- The visible neck of a figure-shaped robot, between a plastic torso and a head of about 1.5 kg.
- Datum: the torso's top rim, round, 82 mm across; heights in mm above it.
- The torso has a spigot, 73 across and 18 high. With warmth the torso rises about 1 mm and must not lift the head.
- The head has a spigot 73.4 across, its underside at 40; above 47.5 it is 82 across and should look continuous with the neck.
- A steel stay carries the neck from below, with four M4 screws on 30 (across) by 18, through into the head.
- Leads pass up the middle in openings of 16.
- A collar band is held by two M3 screws at 8, 25 degrees either side of the back.
- A 6 mm microphone sits in front at 22, leaning down 35 degrees.
- 150 a year; painted like the head.

Everything here is round and coaxial, so the neck is turned from ABS bar, which takes the same paint as the head. It is 82 mm outside and 45 mm long.

A 5 mm floor divides it. The head stands on the floor and the stay bolts up beneath it, so the head's weight goes straight into steel. Above the floor a 7 mm lip centres the head's spigot with 0.3 mm of play.

Below, a 74 mm bore lets the torso's spigot slide with 0.5 mm on each side. The neck ends 2 mm above the torso's rim, twice the expected growth. A 1 mm chamfer leads the spigot in. The wall left is 4 mm, as deep as the M3 inserts for the collar band.

The floor has a 20 mm hole for the leads and four of 4.5 mm for the screws. A 6 mm hole, drilled at the given lean, holds the microphone.

The part in build123d (millimetres):

```python
"""Neck. Heights count from the ground: the torso's rim lies at NECK_LOW. The front is -y."""

from build123d import *

NECK_LOW = 1284
NECK_R = 41
NECK_BORE = 74
NECK_SEAT = 1324
NECK_LIP = 7
NECK_FLOOR = 5
NECK_HOLE = 20
NECK_BOLTS = (30, 18)
NECK_LEAD = 1
NECK_GAP = 2  # the torso's spigot slides in the neck: 15 K of warmth raise the torso by 1 against the stay
NAPE_Z, NAPE_ANGLES = 1292, (155, 205)
MIC_Z, MIC_DIP = 1306, 35  # it leans down toward the collar band
ON_BASE = (Align.CENTER, Align.CENTER, Align.MIN)


def grid(dx, dy, x=0, y=0):
    return [(x + sx * dx / 2, y + sy * dy / 2) for sx in (1, -1) for sy in (1, -1)]


def pierce(holes):
    """Drills each (place, diameter, depth) down its place's z, through a wall that may be curved."""
    for place, d, depth in holes:
        with Locations(place):
            Cylinder(d / 2, 2 * depth, mode=Mode.SUBTRACT)


def on_neck(angle, z, r):
    return Rot(0, 0, angle) * Plane((0, -r, z), (1, 0, 0), (0, -1, 0)).location


def microphone_place():
    return on_neck(0, MIC_Z, NECK_R) * Rot(MIC_DIP, 0, 0)


def neck_holes():
    return [*[(Pos(x, y, NECK_SEAT), 4.5, NECK_FLOOR + 2) for x, y in grid(*NECK_BOLTS)],
            *[(on_neck(a, NAPE_Z, NECK_R), 4, 7) for a in NAPE_ANGLES], (microphone_place(), 6, 10)]


with BuildPart() as neck:
    low = NECK_LOW + NECK_GAP
    with Locations((0, 0, low)):
        Cylinder(NECK_R, NECK_SEAT + NECK_LIP - low, align=ON_BASE)
        Cylinder(NECK_BORE / 2, NECK_SEAT - NECK_FLOOR - low, align=ON_BASE, mode=Mode.SUBTRACT)
    with Locations((0, 0, NECK_SEAT)):
        Cylinder(NECK_BORE / 2, NECK_LIP, align=ON_BASE, mode=Mode.SUBTRACT)
        Cylinder(NECK_HOLE / 2, 4 * NECK_FLOOR, mode=Mode.SUBTRACT)
    ends = neck.edges().group_by(Axis.Z)
    chamfer(ends[-1], 0.5)
    chamfer(neck.edges().group_by(Axis.Z)[0].sort_by(SortBy.RADIUS)[0], NECK_LEAD)
    pierce(neck_holes())

result = neck.part
```
